A door closes the cell bay in the back of a toy transmitter. A child must not be able to open it without a tool. Datum: outer back face of the case, centre of the bay; z into the case.

- Recess: 54.4 x 36.4 mm, 1.4 mm deep, with a round-ended ear of 4.0 mm radius centred at (0, 20.7). The bay opening inside it is 51.3 x 33.3 mm.
- On the -y edge two slots, 6.6 mm wide at x ±12, lead behind the case wall, which is 1.6 mm thick. They reach to y -21.2 and z 3.6.
- Screw: 2.2 x 6.5 mm with a 4.2 mm head, 1.8 mm high, at (0, 20.7), into a boss whose face is at z 3.2, at the bottom of a round well 6.4 mm wide. The case must lie flat on a table.
- A nail notch in the case, 1.9 mm deep and 8 mm wide, lies at x 9.5 on the +y edge.
- The cells' nearest surface is at z 1.75.
- A hand may press the case on the table with 100 N.
- 300,000 a year.

The recess sets the outline: 54 x 36 mm with a 3.8 mm ear, 0.2 mm smaller all round. I mould it in ABS, 1.4 mm thick, to lie flush. That is thin for a hand's press, but after 0.35 mm of bending the door leans on the cells.

Two tabs, 6 mm wide, step up and hook 1.8 mm behind the case wall with 0.15 mm of play, so a single screw on the other side is enough. The screw sits in a cup that reaches to z 3.2 and rests on the boss. The head's seat lies 2 mm deep, so the 1.8 mm head does not touch the table.

Once the screw is out, a fingernail has to lift the door. Over the notch I thin the edge to 1.0 mm, which leaves 0.9 mm under it for the nail. The tabs and the cup are open along z, so the mould needs no slide; its parting line steps up under the tabs.

CAD program (build123d, mm):

```python
"""Battery door. The centre of the bay lies at y = -3 here, so y is 3 mm less than from the brief's datum; x and z are the same."""

from build123d import *

ON_BASE = (Align.CENTER, Align.CENTER, Align.MIN)
TX_WALL = 1.6
TX_HOLE_D = 2.4
WELL_D = 4.8
BAY_Y = -3
BAY_HALF_L = 25.5
BAY_HALF_W = 16.5
DOOR_T = 1.4
DOOR_LAP = 1.5
DOOR_EAR_R = 3.8
DOOR_TAB_X = 12
DOOR_TAB_W = 6
NOTCH_X = 9.5
NOTCH_W = 8
NOTCH_OUT = 2.2
DOOR_LIP, DOOR_LIP_IN = 1, 1.3  # the door is thinned over it
DOOR_SCREW_Y, DOOR_SCREW_Z = BAY_Y + BAY_HALF_W + 4.2, 2


def door_outline(play=0.0):
    with BuildSketch() as outline:
        with Locations((0, BAY_Y)):
            RectangleRounded(2 * (BAY_HALF_L + DOOR_LAP + play), 2 * (BAY_HALF_W + DOOR_LAP + play), 1 + play)
        with Locations((0, DOOR_SCREW_Y - DOOR_EAR_R)):
            SlotCenterToCenter(2 * DOOR_EAR_R, 2 * (DOOR_EAR_R + play), rotation=90)
    return outline.sketch


def nail_notch(under, more=0.0):
    """It reaches so far under the door's edge."""
    with BuildSketch() as notch:
        with Locations((NOTCH_X, BAY_Y + BAY_HALF_W + DOOR_LAP + (NOTCH_OUT - under) / 2)):
            RectangleRounded(NOTCH_W + 2 * more, NOTCH_OUT + under + 2 * more, 1 + more)
    return notch.sketch


edge = BAY_Y - BAY_HALF_W - DOOR_LAP
with BuildPart() as door:
    extrude(door_outline(), amount=DOOR_T)
    with BuildSketch(Plane.YZ.offset(DOOR_TAB_X)):
        Polygon((edge, 0.5), (edge + 1.2, 0.5), (edge + 1.2, TX_WALL + 1.3), (edge - 2, TX_WALL + 1.3), (edge - 2, TX_WALL + 0.4), (edge - 1.4, TX_WALL + 0.15), (edge, TX_WALL + 0.15), align=None)
    tab = extrude(amount=DOOR_TAB_W / 2, both=True)
    mirror(tab, about=Plane.YZ)
    extrude(Pos(0, 0, DOOR_LIP) * nail_notch(DOOR_LIP_IN), amount=DOOR_T, mode=Mode.SUBTRACT)
    with Locations((0, DOOR_SCREW_Y, 0)):  # the screw's head lies sunk, so that the case lies flat
        Cylinder(DOOR_EAR_R - 0.8, DOOR_SCREW_Z + 1.2, align=ON_BASE)
        Cylinder(WELL_D / 2 - 0.2, DOOR_SCREW_Z, align=ON_BASE, mode=Mode.SUBTRACT)
        Hole(TX_HOLE_D / 2)

result = door.part
```
